Holds a camera on a robot's mast and lets the operator set its tilt by hand. Datum: the mast's front face at its top, x rearward, y up, z across from the middle, in mm.
- Mast: 30 × 30, with an M6 thread on its axis at x 15.
- Camera: 59 across, 95 long, 0.35 kg, from x −60 to 35. Level, it should lie on its flat foot.
- A lug 10 wide, centred across, stands behind the camera. Its M5 hole is 15 behind the rear face and 9 above the foot's underside.
- Tilt at least 25 degrees up and down, clamped by the M5 bolt, with a firm stop at each end.
- A sideways knock of 50 N at the bolt.
- Indoor use, 300 a year.

A camera that lies on its plate can't look down, because the plate is in the way. The bolt therefore has to rise before the camera tips. I mill plate and ear from one piece of 6061-T6, which needs no tooling and leaves no joint to slip.

The plate is 65 × 20 × 5 mm, with a countersunk M6 hole over the mast's axis. The ear is 5 mm thick and stands along one edge, so that its inner face meets the lug. Its slot is 5.5 mm wide and lets the bolt rise 30 mm. At 30 degrees down the camera's foot then meets the plate's front edge. At 30 degrees up its rear meets the ear's top corner, which sets the ear's height of 62.6 mm.

With the bolt raised, the knock bends the slotted part by 50 × 30 = 1,500 N mm. Over (16 − 5.5) × 5² / 6 = 44 mm³ that is 34 MPa. Fillets of 4.5 mm ease the ear's foot. The front edge also has two small blind holes.

CAD program (FreeCAD, mm):

```python
"""Camera bracket. x runs back from the mast's front face, y is the height above its top, and z runs across."""

import math
import FreeCAD as App
import Part
from FreeCAD import Vector

CLEAR = {3: 3.4, 4: 4.5, 5: 5.5, 6: 6.6, 8: 8.4}
DECK_PCD = 62
MAST_W = 30
BRACKET_HOLE = 19
MAST_FRONT = DECK_PCD / 2 + BRACKET_HOLE
CAMERA_L = 95
CAMERA_FRONT = -10
MOUNT_W, MOUNT_T, MOUNT_L = 20, 5, 65
MOUNT_PINS, MOUNT_PIN_D, MOUNT_PIN_L = 9, 2.5, 4
EAR_T = 5
EAR_W = 16
EAR_FILLET = 4.5
EAR_CORNER = 3
TILT_Y, TILT_RISE, TILT_RANGE = 100, 9, 30
MOUNT_PIVOT = (TILT_Y - MAST_FRONT, MOUNT_T + TILT_RISE)
TILT_SIN, TILT_COS = math.sin(math.radians(TILT_RANGE)), math.cos(math.radians(TILT_RANGE))
TILT_LIFT = (TILT_RISE + MOUNT_PIVOT[0] * TILT_SIN) / TILT_COS - TILT_RISE
EAR_SLOT = TILT_LIFT - (CLEAR[5] - 5) / 2
EAR_H = MOUNT_PIVOT[1] + TILT_LIFT + EAR_CORNER + (TILT_Y - CAMERA_FRONT - CAMERA_L - EAR_CORNER - (EAR_W / 2 - EAR_CORNER) * TILT_COS) / TILT_SIN

z = MOUNT_W / 2 - EAR_T


def line(a, b):
    return Part.LineSegment(Vector(*a, z), Vector(*b, z)).toShape()


def arc(a, b, c):
    return Part.Arc(Vector(*a, z), Vector(*b, z), Vector(*c, z)).toShape()


# side profile: the plate's edge with the ear standing on it
x0, x1 = MOUNT_PIVOT[0] - EAR_W / 2, MOUNT_PIVOT[0] + EAR_W / 2
f, r = EAR_FILLET, EAR_CORNER
fm, rm = f * (1 - math.sqrt(0.5)), r * (1 - math.sqrt(0.5))
side = Part.Wire([
    line((0, 0), (MOUNT_L, 0)),
    line((MOUNT_L, 0), (MOUNT_L, MOUNT_T)),
    line((MOUNT_L, MOUNT_T), (x1 + f, MOUNT_T)),
    arc((x1 + f, MOUNT_T), (x1 + fm, MOUNT_T + fm), (x1, MOUNT_T + f)),
    line((x1, MOUNT_T + f), (x1, EAR_H - r)),
    arc((x1, EAR_H - r), (x1 - rm, EAR_H - rm), (x1 - r, EAR_H)),
    line((x1 - r, EAR_H), (x0 + r, EAR_H)),
    arc((x0 + r, EAR_H), (x0 + rm, EAR_H - rm), (x0, EAR_H - r)),
    line((x0, EAR_H - r), (x0, MOUNT_T + f)),
    arc((x0, MOUNT_T + f), (x0 - fm, MOUNT_T + fm), (x0 - f, MOUNT_T)),
    line((x0 - f, MOUNT_T), (0, MOUNT_T)),
    line((0, MOUNT_T), (0, 0)),
])
ear = Part.Face(side).extrude(Vector(0, 0, EAR_T))

# tilt slot
px, y0 = MOUNT_PIVOT
y1 = y0 + EAR_SLOT
sr = CLEAR[5] / 2
slot = Part.Wire([
    line((px + sr, y0), (px + sr, y1)),
    arc((px + sr, y1), (px, y1 + sr), (px - sr, y1)),
    line((px - sr, y1), (px - sr, y0)),
    arc((px - sr, y0), (px, y0 - sr), (px + sr, y0)),
])
ear = ear.cut(Part.Face(slot).extrude(Vector(0, 0, EAR_T)))

plate = Part.makeBox(MOUNT_L, MOUNT_T, MOUNT_W, Vector(0, 0, -MOUNT_W / 2))
bracket = plate.fuse(ear).removeSplitter()

# countersunk screw hole into the mast
hole_r, sink_r = CLEAR[6] / 2, 2.24 * 6 / 2
bracket = bracket.cut(Part.makeCylinder(hole_r, MOUNT_T, Vector(MAST_W / 2, 0, 0), Vector(0, 1, 0)))
bracket = bracket.cut(Part.makeCone(sink_r, hole_r, sink_r - hole_r, Vector(MAST_W / 2, MOUNT_T, 0), Vector(0, -1, 0)))

for way in (-1, 1):  # two blind holes in the front edge
    bracket = bracket.cut(Part.makeCylinder(MOUNT_PIN_D / 2, MOUNT_PIN_L, Vector(0, MOUNT_T / 2, way * MOUNT_PINS / 2), Vector(1, 0, 0)))

result = bracket.removeSplitter()
Part.show(result)
```
